A studded plastic plate lies on the aluminium table of a soldering robot and has to be held down at the two front corners, yet come off for cleaning. Measured from the table's lower front edge, y inward and z up, the table is 3 mm thick, the plate on it starts at y = 1.5 and is 1.5 mm thick, and its studs, 4.8 mm across on an 8 mm grid, end at z = 6.2, the first row at y = 5.5; a heater foil covers the underside from y = 12.5. Pulling a work holder off the studs lifts with about 20 N, the table may reach 40 °C, the iron comes down to z = 24, moving parts pass 15 mm below the table, and 300 pieces are needed a year.

A C-shaped clamp closed by one M3 screw holds table and plate together without a hole in either. It is printed in PETG on its side, so the layers follow the C and the jaws bend along them.

The jaws reach 9 mm in, over the first row of studs and short of the heater at 12.5 mm. Outside the table's edge a 1 mm slit runs back to a 3 mm spine. The screw, 5.5 mm outside the edge, narrows the slit a little and so squeezes the stack. It turns in a brass insert, since the clamp is opened again and again.

A tapered rib under the upper jaw, 3.1 mm wide, drops into the 3.2 mm gap between two studs and stops the plate from shifting sideways.

The upper jaw is 3.2 mm thick. A 20 N lift at the studs, 11 mm from the screw, gives 220 / 18 = 12 MPa beside the screw hole, low for PETG at 40 °C.

The screw itself loads the jaw more. At 0.06 N m it pulls with 60 / (0.2 × 3) = 100 N. With the spine taken as a hinge, 8 mm behind the screw, 100 × 8 / 19 = 42 N of that press on the studs and give 42 × 11 / 18 = 26 MPa beside the hole, which PETG still bears. That is the most they can get, for the spine is stiff: with the jaw built in at the slit's end, 6.5 mm behind the screw and 17.5 mm from the studs, it is 100 × 6.5² × (3 × 17.5 - 6.5) / (2 × 17.5³) = 18 N. The press may thus fall just short of the 20 N lift; the plate then rises by a hair, and the jaw still holds it. At 0.5 N m, an easy turn of the key, the jaw would break. So the screw is tightened with the fingertips, to 0.06 N m at most, and the slit stays open.

The part in CadQuery (millimetres):

```python
"""Corner clamp. About the bed's front lower edge; its screw narrows the slit, and the jaws squeeze bed and studded plate together."""

import cadquery as cq

CLEAR = {2.5: 2.7, 3: 3.4, 4: 4.5, 5: 5.5, 8: 8.5}  # clearance holes
BED_T = 3
STUD_H = 1.7
STUD_PLATE_T = 1.5
CORNER_W = 14
CORNER_SCREW = 5.5
STACK = BED_T + STUD_PLATE_T + STUD_H  # what the clamp grips

nose, reach, low, top, bite = -15, 9, -10, STACK + 3.2, 0.04

part = (
    cq.Workplane("YZ", origin=(-CORNER_W / 2, 0, 0))
    .polyline([
        (nose, low), (reach, low), (reach, bite), (0, bite), (0, STACK - 1),
        (nose + 3, STACK - 1), (nose + 3, STACK), (reach, STACK), (reach, top), (nose, top),
    ])
    .close()
    .extrude(CORNER_W)
)
part = part.edges("|X and <Z").fillet(1)
part = part.edges("|X and >Z and >Y").fillet(1)
part = part.edges("|X and >Z and <Y").fillet(3)

# a rib between two rows of studs
rib = (
    cq.Workplane("XZ", origin=(0, reach, 0))
    .polyline([(-1.55, STACK), (-0.2, STACK - 1.4), (0.2, STACK - 1.4), (1.55, STACK)])
    .close()
    .extrude(reach - 1)
)
part = part.union(rib)

screw = cq.Workplane("XY", origin=(0, -CORNER_SCREW, low))
part = part.cut(screw.circle(CLEAR[3] / 2).extrude(top - low))
part = part.cut(screw.circle(4 / 2).extrude(-low))  # the insert lies against this hole's floor

result = part
```
